Under the ankle pad of a prosthetic foot, a nut plate and a screw's tip stick out where a sock would catch on them. Please design the cover.

Datum: the pad's flat underside at the screw's axis; the pad slopes 38° down to the rear. The plate's flange is 22 mm wide and 5 deep, with round ends, and runs from 11 mm up-slope to 19 mm down-slope. Its hub, 17 across with a 1 mm chamfer at the end, goes 11 mm deep, and the M10 screw's tip 13.5 mm.

The pad is 45 mm wide. Flat ground for the cover's rim ends 28 mm up-slope and 36 mm down-slope, where the pad begins to curve. The cover is glued on last and has to find its place without a jig. It carries no load but gets wet and is rubbed by the sock. 3,000 a year.

A ball is the smoothest shape over a hub and a screw's tip, and has no corner for the sock to catch. Its radius is 19 mm with a 1.6 mm wall, centred 4.7 mm down-slope, so that flange and tip both fit inside. Behind the ball the form runs out level until it meets the sloping pad, about 35 mm down-slope, just before the pad starts to curve.

The part carries nothing, so ABS is enough, injection moulded and parted at the rim. The ball's centre lies 0.5 mm inside the pad; the wall therefore already leans inward at the rim, which gives draft.

Five ribs, 1 mm thick, stand 0.2 mm off the plate, two on each side and one at its lower end. They keep the cover from sliding sideways or up-slope while the glue sets, and the hub stops it down-slope after 0.7 mm. They start 0.5 mm below the rim, so they don't hold it off the pad.

The side ribs come in pairs to keep the cover straight. A single rib on each side, 0.4 mm off the plate, would leave 22.8 mm between the two over a 22 mm plate, so the cover could twist until cos a = 22/22.8, about 15° either way, which swings the tail's end some 8 mm aside. The pairs stand 0.5 and 7.5 mm down-slope from the screw's axis, near the ends of the plate's straight sides; that leaves about 3°, or 1.6 mm at the tail's end.

CAD program (build123d, mm):

```python
"""Cover."""

import functools
from build123d import *

PAD_SLOPE = 38
LEAD_IN = 0.5
PLATE_WIDTH = 22
PLATE_SPAN = 8
COVER_RADIUS = 19
COVER_AT = 4.7
COVER_SUNK = 0.5  # the ball's centre lies inside the pad, which gives the rim its draft
COVER_WALL = 1.6
RIB, RIB_PLAY, RIB_DRAFT, RIB_ROUND = 1, 0.2, 0.5, 0.4
SIDE_RIBS = (0.5, 7.5)  # down-slope from the screw's axis: two on each side of the plate keep the cover from twisting


def cover_body(radius):
    """A ball and its level tail, in the cover's frame: z = 0 is the pad's underside, y runs down its slope, and the origin lies COVER_AT down-slope from the screw's axis."""
    upright = Plane(Pos(0, 0, COVER_SUNK) * Rot(PAD_SLOPE, 0, 0) * Rot(90, 0, 0))
    with BuildPart() as body:
        with BuildSketch(upright) as half:
            Circle(radius)
            split(bisect_by=Plane.XZ, keep=Keep.TOP)
        revolve(half.sketch, Axis(upright.origin, (-1, 0, 0)), 150)
        extrude(half.sketch, amount=-2 * radius)
    return body.part


def cover_room():
    # The hollow over the bolt's tip, less five ribs that stand round the load plate
    plate = -COVER_AT
    ribs = [*(((side * (PLATE_WIDTH / 2 + RIB_PLAY), plate + run), 90 - 90 * side) for side in (1, -1) for run in SIDE_RIBS),
            ((0, plate + PLATE_SPAN + PLATE_WIDTH / 2 + RIB_PLAY), 90)]
    with BuildPart() as room:
        hollow = cover_body(COVER_RADIUS - COVER_WALL)
        add(hollow)
        for place, angle in ribs:
            with BuildSketch(Plane.XY.offset(-LEAD_IN)):
                with Locations(Pos(*place) * Rot(0, 0, angle)):
                    SlotOverall(COVER_RADIUS, RIB, align=(Align.MIN, Align.CENTER))
            extrude(amount=-COVER_RADIUS, taper=-RIB_DRAFT, mode=Mode.SUBTRACT)
        roots = new_edges(hollow, combined=room.part).filter_by(lambda e: e.length > 2 * RIB and hollow.shell().distance_to(e.center()) < 0.01)
        fillet(roots, RIB_ROUND)
    return room.part


@functools.cache
def make_cover():
    """The rounded cover that shuts load plate and bolt away from the sock."""
    with BuildPart() as cover:
        add(cover_body(COVER_RADIUS))
        add(cover_room(), mode=Mode.SUBTRACT)
        split(bisect_by=Plane.XY, keep=Keep.BOTTOM)
    return cover.part


result = make_cover()
```
